The hollow forearm of a welding robot has a hand hole on each side, for drawing in cables. A cover closes each one in use.

From the hole's centre:
- Hole: 112 × 40 mm, corners 16 mm.
- Around it a flat milled pad, about 141 × 75 mm, corners about 27 mm.
- Four M4 threads at (±39, ±29), for button-head screws.
- Sealed with liquid gasket against dust and splashed water.
- No load but a knock. It moves with the arm, so weight counts.
- Nothing may stand out that could catch a sleeve.
- 600 arms a year, two covers each.

Weight at the forearm loads every joint behind it, so the plate is aluminium: 5052-H32 sheet, 2 mm thick, about 50 g. In steel it would weigh nearly three times as much. It is flat, so it is laser-cut, tumbled and painted.

The outline is 140 × 72 mm with 26 mm corners. It stays just inside the pad, so no edge overhangs to catch. It overlaps the hole by 14 mm at the ends and 16 mm above and below, a wide land for the liquid gasket.

Four 4.5 mm holes match the threads. The ends reach 31 mm past the screws, and there the seal depends on the flat pad and the gasket's bond more than on clamping.

The part in CadQuery (millimetres):

```python
"""Window plate."""

import cadquery as cq

CLEARANCE = {3: 3.4, 4: 4.5, 5: 5.5, 6: 6.6, 8: 9, 10: 11, 12: 13.5, 14: 15.5}

WINDOW_PLATE = (140, 72, 26, 2)
WINDOW_SCREWS = [(x, y) for x in (-39, 39) for y in (-29, 29)]


def make_window_plate():
    length, width, radius, thickness = WINDOW_PLATE
    return (
        cq.Workplane("XY")
        .box(length, width, thickness, centered=(True, True, False))
        .edges("|Z")
        .fillet(radius)
        .faces(">Z")
        .workplane(origin=(0, 0, thickness))
        .pushPoints(WINDOW_SCREWS)
        .hole(CLEARANCE[4])
    )


result = make_window_plate()
```
